This is the floor of a robot's tower, and everything above stands on it. Datum: tower axis, x forward, y left.

Below: four M8 supports at (±157.5, ±200). A plastic cover lies 4.5 mm under the deck, so nothing can be held from below once it is on.

Above: four 20 mm posts at (±245, ±235), with M6 threads in their ends. M4 fixings for a computer at (60 and 220, ±139), two converters at (−131 and 21, ±160), and a cable clip at (−222, −237).

Around: side panels with inner faces at x = ±263.5, y = ±253.5. Their flanges reach under the deck, with M4 at (±200, ±243) and (±253, ±200).

Technicians reach down through it at x = −240 to 30, y = ±100.

The tower weighs 30 kg, and someone may push it with 50 N, 1.1 m above the deck. Ten a year, indoors.

The load comes down at the corners and leaves through four supports further in, so the deck works as a set of short cantilevers. Weight gives 74 N per post, and the push adds 50 × 1.1 / (2 × 0.47) = 59 N.

I use 4.76 mm 6061-T6 plate, laser cut. The worst section is beside the front window, where 132 mm of width remains past the support's hole: 133 N × 87.5 mm over 498 mm³ is about 23 MPa, far below this alloy's yield.

The thickness also gives M4 nearly seven turns of thread. So computer, converters, clip and panel flanges screw straight into the plate, and no nuts are needed in the 4.5 mm gap below.

At 522 × 502 mm it clears the panels by 2.5 mm all round. The 270 × 200 mm opening matches the reach asked for, with 15 mm corner radii. A second window, 150 × 220 mm under the computer, takes out 0.4 kg.

CAD program (CadQuery, mm):

```python
"""Deck plate."""

import math

import cadquery as cq

PLATE = 4.76  # the deck's thickness
CLEAR = {3: 3.4, 4: 4.5, 5: 5.5, 6: 6.6, 8: 9}
TOP_X = 157.5
DECK_BOLT_Y = 200
ACCESS, ACCESS_X, ACCESS_R = (270, 200), -105, 15
CONVERTER = (140, 98, 38, 152, {"in": (58, 0), "out": (58, 24), "out 2": (58, -24)})
BOX = (530, 510)
HEM_BOLT = 12
PANEL_BOLTS = 400
DECK = (522, 502)
DECK_WINDOWS = [(140, (150, 220)), (ACCESS_X, ACCESS)]  # x and size
BOX_POSTS = (490, 470)
COMPUTER_X = 140
COMPUTER_FEET = (160, 278)
DECK_UNITS = {"12 V converter": (CONVERTER, -55, 160, 0), "5 V converter": (CONVERTER, -55, -160, 0)}
CLIP_AT = (-222, -248.7)
CLIP_REACH = 11.5
SIDES = (1, -1)


def grid(pitch):
    return [(sx * pitch[0] / 2, sy * pitch[1] / 2) for sx in SIDES for sy in SIDES]


def turned_about(point, angle, origin=(0, 0)):
    c, s = math.cos(math.radians(angle)), math.sin(math.radians(angle))
    return origin[0] + c * point[0] - s * point[1], origin[1] + s * point[0] + c * point[1]


def unit_screws(units):
    return [turned_about((s * unit[3] / 2, 0), turn, (x, y)) for unit, x, y, turn in units.values() for s in SIDES]


DECK_BOLTS = grid((2 * TOP_X, 2 * DECK_BOLT_Y))
HEM_BOLTS = grid((PANEL_BOLTS, BOX[1] - 2 * HEM_BOLT)) + grid((BOX[0] - 2 * HEM_BOLT, PANEL_BOLTS))
COMPUTER_BOLTS = [(COMPUTER_X + x, y) for x, y in grid(COMPUTER_FEET)]
CLIP_BOLT = (CLIP_AT[0], CLIP_AT[1] + CLIP_REACH)
DECK_THREADS = HEM_BOLTS + COMPUTER_BOLTS + unit_screws(DECK_UNITS) + [CLIP_BOLT]  # M4

deck = cq.Workplane("XY").rect(*DECK).extrude(PLATE).edges("|Z").fillet(6)
for x, size in DECK_WINDOWS:
    window = cq.Workplane("XY").center(x, 0).rect(*size).extrude(PLATE).edges("|Z").fillet(ACCESS_R)
    deck = deck.cut(window)
for places, d in ((DECK_BOLTS, CLEAR[8]), (grid(BOX_POSTS), CLEAR[6]), (DECK_THREADS, 4)):
    deck = deck.faces(">Z").workplane(origin=(0, 0, PLATE)).pushPoints(places).hole(d)

result = deck
```
